- Ties the tops of two mast rails together and carries the upper pulley of a lifting belt.
- Datum: the middle of its underside.
- Rails: 40 x 40 mm, centred at ±110 mm, with M8 threads in their ends.
- The pulley hangs from two M6 screws at ±24.2 mm; the belt pulls each down with 300 N at rest and up to 600 N at peak lift, and their height is adjusted from above.
- Two rubber buffers hang below at ±70, 15 mm toward the carriage. They are 15 mm in diameter, with M4 studs 8 mm long, and stop an overrunning carriage.
- Sag under the belt's pull at rest: under 0.5 mm, so the belt stays tight.
- Taken off for service; indoor use.
- Quantity: 200 a year.

Sag decides the thickness. The plate spans 180 mm between the rails' inner faces, with 300 N at each M6 screw. At 10 mm thick it sags about 0.3 mm; at 6 mm it would be 1.3 and the belt would slacken. At peak lift the bending moment of 600 x 65.8 = 39.5 N m makes 71 MPa beside a screw hole, easy for 6061 aluminium.

The outline, 260 x 40 mm, follows the two rails, so the plate doesn't stick out beyond them. It is laser-cut from plate and anodised.

The rails' screws pass through 9 mm holes and the belt's through 6.6 mm holes. The buffers' holes are tapped M4 right through, and 10 mm of plate holds their 8 mm studs completely, without nuts on top.

The model, in OpenSCAD:

```openscad
// Top plate.

$fn = 96;

CLEAR_6 = 6.6;  // ISO 273, medium
CLEAR_8 = 9;
PROFILE = 40;
MAST_W = 260;
RAIL_U = (MAST_W - PROFILE) / 2;
PROFILE_R = 2;
ROD_D = 8;
ROD_OUT = 3;
ROD_U = RAIL_U - PROFILE / 2 - ROD_OUT;
TOP_PLATE_T = 10;
TOP_BUFFER_Y = -15;
TOP_BUFFER_D = 4;
IDLER_W = 36;
HANGER_T = 12;
JACK_U = (IDLER_W + HANGER_T) / 2 + 0.2;
ROLLER_ROOT = 26;
ROLLER_U = ROD_U - ROD_D / 2 - ROLLER_ROOT / 2;
eps = 0.01;

// A pair of holes through the plate, one on each side.
module holes(u, y, d) {
    for (s = [-1, 1])
        translate([s * u, y, -eps])
            cylinder(d = d, h = TOP_PLATE_T + 2 * eps);
}

difference() {
    linear_extrude(TOP_PLATE_T)
        offset(r = PROFILE_R)
            square([MAST_W - 2 * PROFILE_R, PROFILE - 2 * PROFILE_R], center = true);
    holes(RAIL_U, 0, CLEAR_8);
    holes(JACK_U, 0, CLEAR_6);
    holes(ROLLER_U, TOP_BUFFER_Y, TOP_BUFFER_D);
}
```
